An emergency stop button sits between a robot's shoulder blades and must not load the plastic shell round it. This piece carries the button on the frame.

1. Button: 22 mm threaded body for the standard 22.3 mm panel hole, 29.5 mm collar, panel up to 5 mm thick.
2. Frame: two M4 threaded pillars, 50 mm apart, one each side of the button's axis. Screw heads are 7.6 mm across.
3. The red head, 40 mm across, stands through a 42 mm hole in the shell. What shows round it must be yellow.
4. A hard push of 250 N on the head.
5. Indoors; 50 a year.

A flat disc does all of this, so I laser-cut it from 3 mm S235 sheet and powder coat it yellow; the coating is also the ground behind the red head.

The disc is 60 mm across. That puts 2.75 mm of metal outside the two 4.5 mm screw holes and more than fills the 42 mm window. The screw heads clear the button's collar by 6 mm and, seen from the front, the edge of its red head by 1.2 mm. The screws' axes lie 5 mm outside that edge, so a straight driver less than 10 mm thick turns them with the button in place.

For the push I treat the plate as a beam over the 50 mm between the pillars: 250 × 50 / 4 = 3,125 N mm. At the middle the button's hole leaves 37.7 mm of width, and the stress is about 55 MPa, a quarter of the steel's yield. There are no bends and no threads.

The model, in CadQuery:

```python
"""Stop plate. Carries the stop button in the robot's back, and is the yellow ground that shows round it."""

import cadquery as cq

CLEAR = {2.5: 2.9, 3: 3.4, 4: 4.5, 5: 5.5, 6: 6.6, 8: 9, 10: 11}  # ISO 273 medium
STOP_PLATE_D = 60
STOP_PILLARS = [(0, -25), (0, 25)]
SHEET = 3
PANEL_HOLE = 22.3  # IEC 60947-5-1

plate = (
    cq.Workplane("XY")
    .circle(STOP_PLATE_D / 2)
    .circle(PANEL_HOLE / 2)
    .extrude(SHEET)
    .faces(">Z")
    .workplane(origin=(0, 0, 0))
    .pushPoints(STOP_PILLARS)
    .hole(CLEAR[4])
)

result = plate
```
